At the tail of our quadcopter a video antenna stands on an SMA bulkhead jack. Design the piece that carries the jack.

It holds on to two round aluminium posts, 5 mm in diameter, at y = ±10. Datum: midway between their axes, on the underside of the upper deck; x forward, z up. It is pushed down over the posts before the deck goes on.

The jack's seat is centred at x = -14.5, z = -2.5, and leans back by 18 degrees. The thread is 6.35 mm across and 10 mm long above a hexagon, 8 mm across flats, that stays underneath. Allow 3 mm of it for washers and nut; the antenna's plug must keep 4.5 mm. The jack must not turn while either is tightened. Its cable leaves below.

Two battery leads rise between the posts: keep |y| < 5 free from x = -4 forward. Below the deck, 15 mm are free. In fast flight the wind pushes with 0.2 N, 110 mm above the seat. 20,000 a year, for outdoor use.

Of the jack's 10 mm of thread, nut, washers and plug need 7.5 mm. The wall under the seat is therefore 2.5 mm. The hexagon sits in a pocket 8.05 mm across flats, so it can't turn. That needs a stiff plastic, as a soft one would let the corners slip; I choose PA6, injection moulded.

The wind's moment is only 0.2 × 110 = 22 N mm, so a body 8 mm high is enough. It has a sleeve round each post with a wall of about 2 mm, and a bridge behind the leads' passage that narrows toward the jack. Cores from below keep the walls even.

The outside is drafted by 1 degree. The two rear flats of the pocket drop straight down, so that the leaning hexagon leaves the mould.

Three bores are drilled after moulding. The sleeves become 4.9 mm without taper, and so grip the 5 mm posts, above a short lead-in at the bottom. The jack's bore is 6.4 mm, at the seat's angle.

CAD program (CadQuery, mm):

```python
"""Antenna mount. Two sleeves for the tail standoffs and a leaning seat for the SMA jack. The brief's datum lies at x = -85.5, y = 0, z = 33 here, with the same axes. The three bores are drilled."""

import math
import cadquery as cq

WASHER_T, BOLT_HEAD = 0.5, 3
LOWER_T = 2.5
ARM_T = 5
CLAMP_T = 2
SHORT_POST = 20
POST_D = 5
LOWER_Z = BOLT_HEAD + WASHER_T
ARM_Z = LOWER_Z + LOWER_T
CLAMP_Z = ARM_Z + ARM_T
DECK_Z = CLAMP_Z + CLAMP_T
TOP_Z = DECK_Z + SHORT_POST
TAIL_POST = (-85.5, 10)
DRAFT = 1
MOUNT_H, MOUNT_WALL, SLEEVE_BORE = 8, 2.5, POST_D - 0.1
JACK_X = -100
JACK_Z = 30.5
JACK_LEAN = 18
JACK_HOLE, JACK_POCKET = 6.4, 8.05  # a close bore, and a hexagon that keeps the jack from turning
MOUNT_EDGE = [(-91, 5.5, 2), (-81, 5.5, 4.4), (-81, 14.5, 4.4), (-89, 14.5, 5), (-107.5, 5, 4)]
MOUNT_CORE = [(-101.5, 5.9, 0.6), (-92.6, 5.9, 1.5), (-90, 8, 1.5), (-90, 11.8, 0.8)]  # cored from below


def pair(x, y):
    return [(x, y), (x, -y)]


def both_sides(half):
    """The whole outline from its left half."""
    return half + [(x, -y, r) for x, y, r in half[::-1] if y]


def turns(corners):
    """Each corner's point and radius, with the directions that lead into and out of it."""
    found = []
    for before, (x, y, r), after in zip(corners[-1:] + corners, corners, corners[1:] + corners[:1]):
        point = cq.Vector(x, y)
        a = (point - cq.Vector(*before[:2])).normalized()
        b = (cq.Vector(*after[:2]) - point).normalized()
        found.append((point, r, a, b))
    return found


def rounded(corners, z):
    """A polygon whose corners have their own radius."""
    arcs = []
    for point, r, a, b in turns(corners):
        reach = r * a.cross(b).Length / (1 + a.dot(b))
        arcs.append((point - a * reach, point + b * reach))
    last = arcs[-1][1]
    outline = cq.Workplane("XY", origin=(0, 0, z)).moveTo(last.x, last.y)
    for start, end in arcs:
        outline = outline.lineTo(start.x, start.y).tangentArcPoint((end.x, end.y), relative=False)
    return outline.close().val()


def inset(corners, by):
    """An outline that runs anticlockwise, moved inward: the narrow end of a drafted wall."""
    moved = []
    for point, r, a, b in turns(corners):
        shift = cq.Vector(0, 0, 1).cross(a + b) * (by / (1 + a.dot(b)))
        moved.append((point.x + shift.x, point.y + shift.y, r - math.copysign(by, a.cross(b).z)))
    return moved


SLOPE = math.tan(math.radians(DRAFT))
JACK = cq.Plane(cq.Location((JACK_X, 0, JACK_Z), (0, 1, 0), -JACK_LEAN))
MOUNT_Z = TOP_Z - MOUNT_H


def drafted(corners, height):
    """A block on the mount's underside that narrows upward."""
    ends = [rounded(inset(corners, z * SLOPE), MOUNT_Z + z) for z in (0, height)]
    return cq.Workplane(obj=cq.Solid.makeLoft(ends, True))


def mount_outside():
    above = cq.Workplane(JACK).rect(60, 60).extrude(20)
    return drafted(both_sides(MOUNT_EDGE), MOUNT_H).cut(above)


def mount_moulding():
    """The hexagon's front and side flats follow the jack; the rear two drop straight, to leave the mould."""
    floor = cq.Workplane(JACK).workplane(offset=-MOUNT_WALL)
    pocket = floor.polygon(6, JACK_POCKET / math.cos(math.radians(30))).val()
    mount = mount_outside()
    for way in (JACK.zDir * -1, cq.Vector(0, 0, -1)):
        mount = mount.cut(cq.Workplane(obj=cq.Solid.extrudeLinear(pocket, [], way * MOUNT_H)))

    above = cq.Workplane(JACK).workplane(offset=-MOUNT_WALL).rect(60, 60).extrude(20)
    core = drafted(MOUNT_CORE, MOUNT_H - MOUNT_WALL).cut(above)
    return mount.cut(core).cut(core.mirror("XZ"))


underside = cq.Plane(origin=(0, 0, MOUNT_Z), xDir=(1, 0, 0), normal=(0, 0, -1))

result = (
    mount_moulding()
    .copyWorkplane(cq.Workplane(JACK))
    .hole(JACK_HOLE, MOUNT_WALL + 0.5)
    .copyWorkplane(cq.Workplane(underside))
    .pushPoints(pair(*TAIL_POST))
    .cskHole(SLEEVE_BORE, POST_D + 0.8, 90)
)
```
